This is the back half of a robot's round head, and it carries the emergency stop and three push buttons. With the datum on the robot's axis at the floor, its outside continues the front half, 221 mm in radius at a height of 712 mm and 169 mm at 489 mm, where it closes round a collar's lip that is 165 mm in radius and ends at 497 mm, and ends above at a band whose lower face leans back 13 degrees and crosses the axis at 813 mm; it is held on a steel leg, 175 mm behind the axis, by M4 screws 50 mm to each side at 600 and 735 mm, and the leg has a 116 by 56 mm window at 668 mm for the buttons' bodies. The stop button needs a 22.3 mm hole and stands 39 mm proud, the others need 16.2 mm; nothing may reach beyond 250 mm radius, warm air must get out, a palm may strike with 100 N, and 1,000 a year are built.

A double-curved shell with wells, recess and holes is a job for moulding: ABS, 3 mm thick, pulled straight backward and painted.

The stop button decides the main feature. At its height the head's surface lies at 218 mm, so a button on it would reach 257 mm. I sink the panel to 199 mm, and the button ends at 238 mm. The recess is 128 by 68 mm at its floor, with walls that open by 5 degrees for the mould. These walls also frame the flat panel against a palm's blow, which remains to be tested.

The stop sits in the middle. One small button is 44 mm to one side and two are 44 mm to the other, 26 mm apart, all within the leg's window.

Four wells reach in to the leg, so the screw heads lie deep. At the joint the shell laps over the front half with a 1 mm seam: both halves seat on the frame before their edges can meet. Four slots of 80 by 4 mm, low down, let the air out.

The model, in FreeCAD:

```python
"""Head rear."""

import FreeCAD as App
import Part
from FreeCAD import Vector
from math import cos, hypot, radians, sin, tan

WALL = 3
DRAFT = 1
CORNER_R = WALL / 2
TUNNEL_D = 9  # screw well, at its floor
CLEAR = {3: 3.4, 4: 4.5, 5: 5.5, 6: 6.6, 8: 9, 10: 11}  # ISO 273 medium
SEAM = 0.4
COLLAR_LIP_TOP = 497
HEAD_R, HEAD_Z = 221, 712
HEAD_ARCS = ((HEAD_R, 0), (340, -24), (-280, -6))  # ball, cheek, neck
HEAD_LAP, HEAD_SEAM = 4, 1  # both halves seat on the steel frame before the seam closes
HEAD_SCREWS = (50, (600, 735))
HEAD_TAB_Y = 175
PANEL_Y, PANEL_Z, PANEL_SIZE, PANEL_R, BUTTON_X, BUTTON_PITCH = 199, 668, (128, 68), 20, 44, 26  # switch panel
BUTTON_AT = [(-BUTTON_X, 0), (BUTTON_X, -BUTTON_PITCH / 2), (BUTTON_X, BUTTON_PITCH / 2)]  # brake release, reset and power
STOP_HOLE, BUTTON_HOLE = 22.3, 16.2  # IEC 60947-5-1 panel holes
VENT_Z, VENT_PITCH, VENT_SIZE, VENTS = 545, 9, (80, 4), 4
CAP_TILT, RIM_OFFSET = 13, 98
FAR = 600
SIDES = (-1, 1)
BACK = Vector(0, 1, 0)
AXIS = Vector(0, 0, 1)


def polar(r, angle):
    return Vector(r * cos(radians(angle)), 0, r * sin(radians(angle)))


def slope(length, angle=DRAFT):
    return length * tan(radians(angle))


def slab(x=(-FAR, FAR), y=(-FAR, FAR), z=(-FAR, 2 * FAR)):
    return Part.makeBox(x[1] - x[0], y[1] - y[0], z[1] - z[0], Vector(x[0], y[0], z[0]))


def line(a, b):
    return Part.LineSegment(a, b).toShape()


def arc(a, b, c):
    return Part.Arc(a, b, c).toShape()


CAP_PLACE = App.Placement(Vector(0, 0, HEAD_Z), App.Rotation(Vector(1, 0, 0), -CAP_TILT)) * App.Placement(
    Vector(0, 0, RIM_OFFSET), App.Rotation()
)


def arcs_of(inset):
    """Three points for each arc of the round wall, inset from its outer face."""
    lean = 50
    at = Vector(0, 0, HEAD_Z) + polar(HEAD_R, lean)
    out = []
    for radius, to in HEAD_ARCS:
        centre = at - polar(radius, lean)
        out.append([centre + polar(radius - inset, a) for a in (lean, (lean + to) / 2, to)])
        at, lean = centre + polar(radius, to), to
    return out


def round_body(inset=0):
    """All that lies inside the round wall."""
    arcs = arcs_of(inset)
    first, last = arcs[0][0], arcs[-1][-1]
    bottom, top = Vector(0, 0, last.z), Vector(0, 0, first.z)
    edges = [arc(*points) for points in arcs]
    edges += [line(last, bottom), line(bottom, top), line(top, first)]
    return Part.Face(Part.Wire(edges)).revolve(Vector(0, 0, 0), AXIS, 360)


def round_skin(outer, inner):
    """The layer between two insets of the round wall, behind; it runs on past the middle."""
    a, b = arcs_of(outer), arcs_of(inner)
    edges = [arc(*points) for points in a]
    edges.append(line(a[-1][-1], b[-1][-1]))
    edges += [arc(*points) for points in reversed(b)]
    edges.append(line(b[0][0], a[0][0]))
    profile = Part.Face(Part.Wire(edges)).rotated(Vector(0, 0, 0), AXIS, -20)
    return profile.revolve(Vector(0, 0, 0), AXIS, 220)


def wells(places, inset, length=70):
    """Screw wells whose undersides seat at places: their bores at inset 0, their outsides at inset WALL."""
    r = TUNNEL_D / 2 + inset
    return [Part.makeCone(r, r + slope(length), length, place + BACK * (WALL - inset), BACK) for place in places]


def head_seats():
    x, heights = HEAD_SCREWS
    return [Vector(i * x, HEAD_TAB_Y, z) for z in heights for i in SIDES]


def over_rim():
    return slab(z=(-SEAM, FAR)).transformed(CAP_PLACE.toMatrix())


def panel_outline(y, inset):
    """The rounded outline of the panel, grown by inset."""
    r = PANEL_R + inset
    x, z = PANEL_SIZE[0] / 2 - PANEL_R, PANEL_SIZE[1] / 2 - PANEL_R
    corners = []
    for i, k, start in ((1, 1, 0), (-1, 1, 90), (-1, -1, 180), (1, -1, 270)):
        centre = Vector(i * x, y, PANEL_Z + k * z)
        corners.append([centre + polar(r, start + a) for a in (0, 45, 90)])
    edges = []
    for n, points in enumerate(corners):
        edges += [arc(*points), line(points[-1], corners[(n + 1) % 4][0])]
    return Part.Wire(edges)


def panel_pocket(inset):
    """The recess for the buttons."""
    depth = 40
    floor = panel_outline(PANEL_Y - inset, inset)
    mouth = panel_outline(PANEL_Y - inset + depth, inset + slope(depth, 5))
    return Part.makeLoft([floor, mouth], True, True)


def on_inner_wall(v):
    """Whether a vertex lies on the inner face of the ball or the cheek."""
    radius = HEAD_ARCS[0 if v.Z > HEAD_Z else 1][0]
    r = hypot(v.X, v.Y) - HEAD_R + radius
    return abs(hypot(r, v.Z - HEAD_Z) - (radius - WALL)) < 0.01


def inside_corners(part):
    """The edges round the panel's floor, and those where the wells and the panel meet the inner wall."""
    return [
        e
        for e in part.Edges
        if all(v.Y > HEAD_TAB_Y and (abs(v.Y - PANEL_Y) < 0.01 or on_inner_wall(v)) for v in e.Vertexes)
    ]


def vent(z):
    r = VENT_SIZE[1] / 2
    x = VENT_SIZE[0] / 2 - r
    edges = [
        line(Vector(-x, 0, z - r), Vector(x, 0, z - r)),
        arc(Vector(x, 0, z - r), Vector(x + r, 0, z), Vector(x, 0, z + r)),
        line(Vector(x, 0, z + r), Vector(-x, 0, z + r)),
        arc(Vector(-x, 0, z + r), Vector(-x - r, 0, z), Vector(-x, 0, z - r)),
    ]
    return Part.Face(Part.Wire(edges)).extrude(BACK * (FAR / 2))


shell = round_skin(0, WALL).common(slab(y=(HEAD_SEAM / 2, FAR)))
shell = shell.cut(over_rim())
lap = round_skin(WALL / 2 - 0.1, WALL + 1)
shell = shell.cut(lap.common(slab(y=(-FAR, HEAD_LAP + HEAD_SEAM), z=(COLLAR_LIP_TOP - 1, 2 * FAR))))

body = round_body(WALL / 2)
shell = shell.fuse([piece.common(body) for piece in wells(head_seats(), WALL) + [panel_pocket(WALL)]])
shell = shell.removeSplitter().cut(panel_pocket(0)).removeSplitter()
shell = shell.makeFillet(CORNER_R, inside_corners(shell))

shell = shell.cut(wells(head_seats(), 0))
holes = [Part.makeCylinder(CLEAR[4] / 2, 4 * WALL, seat - BACK * (2 * WALL), BACK) for seat in head_seats()]
holes.append(Part.makeCylinder(STOP_HOLE / 2, FAR / 2, Vector(0, 0, PANEL_Z), BACK))
for x, z in BUTTON_AT:
    holes.append(Part.makeCylinder(BUTTON_HOLE / 2, FAR / 2, Vector(x, 0, PANEL_Z + z), BACK))
for i in range(VENTS):
    holes.append(vent(VENT_Z + (i - (VENTS - 1) / 2) * VENT_PITCH))
shell = shell.cut(holes).removeSplitter()

result = shell
Part.show(result)
```
